Design the left aileron for a small survey aeroplane that cruises at 20 m/s. All distances run from the inner end of its hinge line, which is 348 long and lies on the wing's top skin.

To carry on the wing's section it is about 17 thick at the hinge and 3 at the trailing edge, 57 behind the hinge line at the inner end and 51 at the outer. Two hinges sit at 60 and 274, each on a plywood pad 6 thick that reaches 18.5 back and is up to 36 wide. The control horn is at 170, on the lower skin, 21 behind the hinge line. It stands on a plywood pad 24 x 20 x 3 with two M2 nuts beneath, 5.5 apart, at 0.5 and 6 behind its middle. A carbon strip 326 x 2.5 x 1 is available as a stiffener.

Travel is 15° each way. Air load is about 4.5 N, and the pushrod can pull 20 N. We need 400 a year.

With 4.5 N spread over the whole surface, bead foam is strong enough, provided that hinges and horn pull on plywood. A two-part mould forms it.

The hinge is at the top, so when the aileron goes down its lower front edge swings towards the wing. I bevel the front face by 22°, more than the 15° of travel. The face starts 0.6 behind the hinge line, and each end stands 1.5 short so that it cannot rub.

The hinge pads sit in seats 6 deep, open to the top skin and the front. The horn's pad has its own seat in the lower skin, with 0.1 of play for glue. Under it a slot 1.8 deep and 5.6 wide clears the nuts, and foam remains above it.

Between two hinges a thin foam surface can bend and twist. The carbon strip stands on edge in a groove 2.5 deep in the top skin, 35 behind the hinge line, and stiffens the thinner rear part along nearly the full length.

CAD program (build123d, mm):

```python
"""Left aileron, in its place on the aeroplane.

x runs aft from the nose, y to the right wing, z up from the belly. The inner end of the hinge line is at (502.4, -373, 145.9).
"""

import functools
import math
from types import SimpleNamespace
from build123d import *

GLUE = 0.1  # play of a glued seat
SEAM = 0.3  # gap round what comes off
PLY = 3
TRAILING_EDGE = 3  # of every trailing edge, as thin as beads fill
UPPER = [(0, 0), (0, 0.5), (0.17, 1.4), (0.55, 1.25), (1, 0)]
LOWER = [(0, 0), (0, 1.2), (0.11, 1.5), (0.3, 0.6), (1, 0)]
JOINT_Y = 253
STUB = [(30, 212, 700, 115, 122, 52, 17), (42, 213, 684, 115, 122, 52, 17), (52, 215, 664, 115, 122, 51, 17), (64, 222, 647, 116, 122, 49, 17), (74, 234, 636, 119, 122, 46, 17),
        (82, 248, 629, 123, 122, 43, 16), (92, 262, 622, 127, 123, 39, 14), (105, 273, 615, 131, 123, 35.5, 12), (123, 281, 609, 134, 123, 32.5, 11),
        (150, 287, 603, 135, 123, 31, 10), (185, 292, 596, 136, 123.5, 29.5, 9), (220, 297, 590, 136, 124, 28.5, 8.5), (JOINT_Y, 302, 584, 136, 124, 28, 8.5)]
DIHEDRAL = 0.03
WING = [(JOINT_Y + SEAM, 302, 584, 28, 8.5), (767, 239, 479, 23, 7)]
WING_TIP = [WING[1], (777, 242, 450, 21.5, 6.5), (786, 248, 416, 18, 5.5), (793, 257, 380, 13.5, 4.5), (798, 270, 346, 8, 3), (800, 286, 320, 3, 1.5)]
AILERON_Y, AILERON_SHARE, AILERON_HINGES, AILERON_HORN = (373, 715), 0.79, (60, 274), 170
FLAP_GAP, FLAP_END_GAP, FLAP_BEVEL = 0.6, 1.5, 22
HINGE_RISE = 1.3
HINGE_PAD, HINGE_PAD_THICK = [(1.5, 13), (8, 13), (10, 18), (18.5, 18)], 6
HORN_AFT = 21
HORN_PAD = (24, 20)
HORN_PIN = (-17, 12)
HORN_SCREWS = (0.5, 6)
HORN_NUT_ROOM, AILERON_NUT_DEEP = 5.6, 1.8  # slot for the horn's nuts: width, and depth under the pad
STIFFENER_AFT, STIFFENER = 35, (1, 326, 2.5)
ROD_LONG = 80
SERVO_THICK = 13
SERVO_ARM = 15


def middle(limits):
    return (limits[0] + limits[1]) / 2


def extent(limits):
    return limits[1] - limits[0]


def about(centre, size):
    return centre - size / 2, centre + size / 2


def both_sides(edge):
    """A closed outline from the points of its right half."""
    return [*((x, -y) for x, y in edge), *reversed(edge)]


def outline(points, radius=0):
    with BuildSketch() as shape:
        Polygon(*points, align=None)
        if radius:
            fillet(shape.vertices(), radius)
    return shape.sketch


def prism(sketch, z, mode=Mode.SUBTRACT, at=Plane.XY):
    """The sketch, extruded between the heights z over the plane at."""
    extrude(at.offset(z[0]) * sketch, extent(z), dir=at.z_dir, mode=mode)


def slab(x, y, z, radius=0, mode=Mode.SUBTRACT, at=Plane.XY):
    """A block between limits, with its upright corners rounded."""
    prism(outline([(x[0], y[0]), (x[1], y[0]), (x[1], y[1]), (x[0], y[1])], radius), z, mode, at)


def slots(places, long, wide, z, mode=Mode.SUBTRACT, at=Plane.XY):
    with BuildSketch() as ovals:
        with Locations(*places):
            SlotOverall(long, wide)
    prism(ovals.sketch, z, mode, at)


def even(rows, count, keys):
    """Rows at even steps, on curves through the given ones that never overshoot."""
    steps = [math.hypot(b[0] - a[0], max(abs(b[k] - a[k]) for k in keys)) for a, b in zip(rows, rows[1:])]
    rates = [[(v - u) / h for u, v in zip(a, b)] for a, b, h in zip(rows, rows[1:], steps)]
    slopes = [rates[0], *([2 * p * q / (p + q) if p * q > 0 else 0 for p, q in zip(a, b)] for a, b in zip(rates, rates[1:])), rates[-1]]
    out = []
    for i in range(count):
        s, k = i * sum(steps) / (count - 1), 0
        while k < len(steps) - 1 and s > steps[k]:
            s, k = s - steps[k], k + 1
        t, h = s / steps[k], steps[k]
        out.append([(1 + 2 * t) * (1 - t) ** 2 * a + t * (1 - t) ** 2 * h * p + t * t * (3 - 2 * t) * b + t * t * (t - 1) * h * q
                    for a, b, p, q in zip(rows[k], rows[k + 1], slopes[k], slopes[k + 1])])
    return out


def aerofoil(y, nose, tail, nose_z, tail_z, above, below, curves=(UPPER, LOWER)):
    upper, lower = ([Vector(nose + (tail - nose) * s, y, nose_z + (tail_z - nose_z) * s + side * (high * h + TRAILING_EDGE / 2 * s)) for s, h in curve]
                    for curve, high, side in zip(curves, (above, below), (1, -1)))
    return Wire([Edge.make_bezier(*reversed(upper)), Edge.make_bezier(*lower), Edge.make_line(lower[-1], upper[-1])])


def ordinate(curve, share):
    """Height of a section's curve at a share of its chord."""
    low, high = 0, 1
    for _ in range(40):
        t = (low + high) / 2
        s, h = (sum(math.comb(4, i) * t ** i * (1 - t) ** (4 - i) * point[k] for i, point in enumerate(curve)) for k in (0, 1))
        low, high = (t, high) if s < share else (low, t)
    return h


def chord_z(x, y):
    """The outer wing's chord plane."""
    _, nose, tail, nose_z, tail_z, *_ = STUB[-1]
    return nose_z + (x - nose) * (tail_z - nose_z) / (tail - nose) + (y - JOINT_Y) * DIHEDRAL


def wing_row(y):
    share = (y - WING[0][0]) / (WING[1][0] - WING[0][0])
    return [a + (b - a) * share for a, b in zip(*WING)]


def wing_x(y, share):
    _, nose, tail, *_ = wing_row(y)
    return nose + share * (tail - nose)


def wing_z(x, y, side):
    """The outer wing's upper (1) or lower (-1) skin."""
    _, nose, tail, above, below = wing_row(y)
    share = (x - nose) / (tail - nose)
    return chord_z(x, y) + side * ((above * ordinate(UPPER, share) if side > 0 else below * ordinate(LOWER, share)) + TRAILING_EDGE / 2 * share)


def panel(rows, tip, height, curves):
    """A straight panel with its rounded tip."""
    main, end = (Solid.make_loft([aerofoil(y, nose, tail, height(nose, y), height(tail, y), above, below, curves) for y, nose, tail, above, below in part])
                 for part in (rows, even(tip, 5, (1, 2))))
    return main.fuse(end)


@functools.cache
def wing_skin():
    return panel(WING, WING_TIP, chord_z, (UPPER, LOWER))


def hinge_pad_plan(start=HINGE_PAD[0][0]):
    """A hinge pad, from start behind the hinge line."""
    return outline(both_sides([(start, HINGE_PAD[0][1]), *HINGE_PAD[1:]]), 1.5)


def linkage(skin, inner, outer, side, hinges, station):
    """Seats and pins of a control surface that is hinged on its upper (1) or lower (-1) skin, from inner to outer."""
    start, end = (Vector(*p, skin(*p, side)) for p in (inner, outer))
    axis = (end - start).normalized()
    aft = Vector(axis.Y, -axis.X).normalized()
    frame = Plane(start + axis * station, x_dir=aft, z_dir=aft.cross(axis) * -side)

    def depth(x, face):
        spot = frame.origin + aft * x
        return (frame.origin.Z - skin(spot.X, spot.Y, face)) * side

    def slope(x, face):
        return math.degrees(math.atan((depth(x - 8, face) - depth(x + 8, face)) / 16))

    lean = Plane(frame.location * Rot(0, slope(0, side), 0) * Rot(180, 0, 0))
    horn = Pos(HORN_AFT, 0, depth(HORN_AFT, -side)) * Rot(0, slope(HORN_AFT, -side), 0)
    pin = (horn * Pos(HORN_PIN[0], 0, HORN_PIN[1])).position
    shaft_z = depth(pin.X - ROD_LONG, -side) - SERVO_THICK / 2
    climb = math.asin((pin.Z - shaft_z - SERVO_ARM) / ROD_LONG)
    servo = frame.location * Pos(pin.X - ROD_LONG * math.cos(climb), 0, shaft_z)
    return SimpleNamespace(
        start=start, end=end, axis=axis, aft=aft, frame=frame, pivot=start + lean.z_dir * HINGE_RISE, horn=frame.location * horn, servo=servo,
        hinges=[Plane(start + axis * s, x_dir=lean.x_dir, z_dir=lean.z_dir).location for s in hinges],
        rod=servo * Pos(0, 0, SERVO_ARM) * Rot(0, -math.degrees(climb), 0),
        stiffener=Plane(frame.origin + aft * STIFFENER_AFT + frame.z_dir * depth(STIFFENER_AFT, side), x_dir=aft, z_dir=frame.z_dir).location)


AILERON = linkage(wing_z, *((wing_x(y, AILERON_SHARE), y) for y in AILERON_Y), 1, AILERON_HINGES, AILERON_HORN)


def flap_plan(flap, ahead, inset):
    """A control surface from above, from so far ahead of its hinge line and inset from its ends."""
    a, b = (p - flap.aft * ahead + flap.axis * (inset * way) for p, way in ((flap.start, 1), (flap.end, -1)))
    return outline([(a.X, a.Y), (a.X + 90, a.Y), (b.X + 90, b.Y), (b.X, b.Y)])


def shape_flap(skin, flap, nut_deep):
    """The moving surface: cut from the skin, bevelled, with the seats of its pads and the room for the horn's nuts."""
    add(skin)
    prism(flap_plan(flap, -FLAP_GAP, FLAP_END_GAP), (90, 200), Mode.INTERSECT)
    section = Plane(flap.frame.location * Rot(90, 0, 0))
    prism(outline([(-2, 2), (FLAP_GAP, 2), (FLAP_GAP + 20 * math.tan(math.radians(FLAP_BEVEL)), 22), (-2, 22)]), (-250, 250), at=section)
    for hinge in flap.hinges:
        prism(hinge_pad_plan(-3), (-HINGE_PAD_THICK, 3), at=Plane(hinge))
    slab(about(0, HORN_PAD[0] + GLUE), about(0, HORN_PAD[1] + GLUE), (-PLY, 3), 3, at=Plane(flap.horn))
    slots([(middle(HORN_SCREWS), 0)], extent(HORN_SCREWS) + HORN_NUT_ROOM, HORN_NUT_ROOM, (-PLY - nut_deep, 0), at=Plane(flap.horn))


@functools.cache
def make_right_aileron():
    with BuildPart() as aileron:
        shape_flap(wing_skin(), AILERON, AILERON_NUT_DEEP)
        slab(about(0, STIFFENER[0] + GLUE), about(0, STIFFENER[1] + 1), (-2, STIFFENER[2]), at=Plane(AILERON.stiffener))
    return aileron.part


part = make_right_aileron()
plane = Plane.XZ

with BuildPart() as left:
    add(mirror(part, plane, mode=Mode.PRIVATE))

result = left.part
```
